In a robot wrist joint, a toothed brake disc is clamped between two friction linings so that it can slip under shock. This part passes the spring's force to one lining and must turn with the shaft.

- Shaft 20 mm, with two opposite axial grooves cut by a 4 mm tool centred at radius 11.1 mm.
- The part must slide freely along the shaft.
- On one side a wave spring, about 20.4 to 25.4 mm across, gives 70 N at a height of 2.4 mm.
- On the other side is a lining 20.4 to 30 mm across.
- Spring and part share 3.2 mm between bearing and lining.
- Slip torque on the shaft is 0.62 N m, half of it through this part.
- Dry and clean inside the joint; 300 a year.

The spring presses only near the shaft, while the lining reaches out to 30 mm. So the part is a flat, hard ring that spreads the force: 30 mm outside, 20.4 mm inside. The spring's height leaves 0.8 mm for it.

Two round tabs, 3.6 mm across and centred at radius 11.1 mm, reach into the shaft's grooves with 0.2 mm of play all round. Under torque each touches only the edge of its groove, at radius 10 mm and slanted 34° from the tangent. So it presses with 0.31 N m / 2 / 10 mm / cos 34° = 19 N on a line 0.8 mm long, not on a face. Soft sheet would wear there under repeated reversals, so I take hard 301 strip.

A laser cuts ring and tabs in one pass, and 300 a year wouldn't repay a stamping tool. Tumbling takes off the burrs, which would otherwise score the lining or catch in the grooves.

The part in OpenSCAD (millimetres):

```openscad
// Small brake washer.

$fn = 96;

STAR_PLAY = 0.4;
WASHER_T = 0.8;  // the brake's pressure washer
TAB_D = 4;  // the two grooves in the rotor shaft that turn the washer
TAB_DEPTH = 0.9;

ball = 20;  // shaft bearings: bore
ring_r = ball / 2 + 5;  // encoder rings

module tab_places() {
    for (a = [90, 270])
        rotate(a)
            translate([(ball + TAB_D) / 2 - TAB_DEPTH, 0])
                children();
}

linear_extrude(height = WASHER_T)
    union() {
        difference() {
            circle(r = ring_r);
            circle(r = (ball + STAR_PLAY) / 2);
        }
        tab_places()
            circle(r = (TAB_D - STAR_PLAY) / 2);
    }
```
